A short toothed belt drives the cross beam's carriage on a painting machine. It runs in the open beside a flat plate and needs a cover against fingers and paint. Datum: the large pulley's axis, on the plate's face.

- The large pulley has a flange radius of 49.7 mm. The small one, 21 mm, sits 111.3 mm above and shifts 2 mm up or down to tension the belt. Both reach 27 mm out from the plate.
- The plate closes most of the back. It ends 37 mm below the datum, where the beam's support carries on flush with it. From 37 to 71 mm up it narrows to a neck, 35 mm to each side at the least. Round the small pulley's axis it has a 74 mm hole for the motor, whose spigot ends 7 mm below the plate's face. It has two M4 threads, 62 mm up and 14 mm to each side, inside the belt's loop.
- Two M6 motor nuts stand on the plate, 79.5 mm up and 31.8 mm to each side. They are 11.6 mm across corners and 7 mm high, and shift with the motor.
- The cover rides on the moving beam, so keep it light.
- 120 a year.

The cover is a shell that follows the belt: two arcs joined by straight sides. Inside, the radii are 52.5 and 24.5 mm. That leaves 2.8 mm round the large flange and 3.5 mm round the small one, of which tensioning may use 2 mm. It stands 31 mm high with a 2.5 mm wall, so the pulleys clear its face by 1.5 mm.

Two posts, 10 mm in diameter, rise inside the belt's loop, where the threads are. Long M4 screws go right through them, so tightening presses on the posts and not on the thin face.

The motor nuts stand in the path of the side walls. Notches through the wall, 17 mm wide and 9 mm deep, clear them over their whole shift, since 11.6 + 4 = 15.6 mm.

The small end is 54 mm wide and hangs over the plate's 74 mm hole. A flat rim would leave a gap of 7 mm there, right beside the small pulley, for fingertips and paint. So the wall runs 6 mm further back wherever it lies over the hole, to 1 mm from the motor's spigot. This skirt stops 1 mm short of the hole's edge.

Beside the plate's neck a gap of up to 8 mm stays open. The cover can't close that one, since it has to slide on over the belt, so the plate's designer is asked to widen the neck to 45 mm each side. The wall's inside lies at most 44.6 mm out there, so the wall then meets the plate. Until the neck is widened, fingertips and paint can still get in beside it.

At 120 a year a mould isn't worth making, and a bent sheet cover would need welded posts. Sintered PA12 gives shell and posts in one light piece, dyed black.

The part in CadQuery (millimetres):

```python
"""Belt guard."""

import math
import cadquery as cq

SIDES = (-1, 1)
CLEAR = {3: 3.4, 4: 4.5, 5: 5.5, 6: 6.6, 8: 9}  # ISO 273 medium
X_MOTOR_RISE = 111.3
GUARD_R, GUARD_T, GUARD_D, GUARD_SCREWS = (55, 27), 2.5, 31, [(s * 14, 62) for s in SIDES]
GUARD_SKIRT = (36, 6)  # radius, depth; 1 clear of the motor's hole in the plate, and of the motor's spigot
SERVO_750 = (80, 70, 90, 6, 19, 35, 6, 107)


def circle_of(count, diameter, start=0):
    turns = [math.radians(start + 360 * k / count) for k in range(count)]
    return [(diameter / 2 * math.cos(a), diameter / 2 * math.sin(a)) for a in turns]


def rods(d, points, length):
    """Rods from y = 0 towards the back, at points in x, z."""
    return cq.Workplane("XZ").pushPoints(points).circle(d / 2).extrude(-length)


def taut_band(circles, y):
    """The solid within a taut band round two circles, (z, radius) each, from y[0] to y[1]."""
    (z0, r0), (z1, r1) = circles
    rise = (r0 - r1) / (z1 - z0)
    side = math.sqrt(1 - rise**2)
    return (
        cq.Workplane("XZ", origin=(0, y[0], 0))
        .moveTo(-r0 * side, z0 + r0 * rise)
        .threePointArc((0, z0 - r0), (r0 * side, z0 + r0 * rise))
        .lineTo(r1 * side, z1 + r1 * rise)
        .threePointArc((0, z1 + r1), (-r1 * side, z1 + r1 * rise))
        .close()
        .extrude(y[0] - y[1])
    )


MOTOR_SLOTS = [(x, X_MOTOR_RISE + z) for x, z in circle_of(4, SERVO_750[2], 45)]

big, small = GUARD_R
skirt_r, skirt = GUARD_SKIRT
outer = [(0, big), (X_MOTOR_RISE, small)]
inner = [(0, big - GUARD_T), (X_MOTOR_RISE, small - GUARD_T)]

result = (
    cq.Workplane("XZ")
    .center(0, X_MOTOR_RISE)
    .circle(skirt_r)
    .extrude(skirt)  # the wall runs back into the motor's hole
    .intersect(taut_band(outer, (-skirt, 0)))
    .union(taut_band(outer, (0, GUARD_D)))
    .cut(taut_band(inner, (-skirt, GUARD_D - GUARD_T)))
    .union(rods(10, GUARD_SCREWS, GUARD_D))
    .cut(rods(CLEAR[4], GUARD_SCREWS, GUARD_D))
    .cut(rods(17, MOTOR_SLOTS[2:], 9))  # clears the motor's lower nuts
)
```
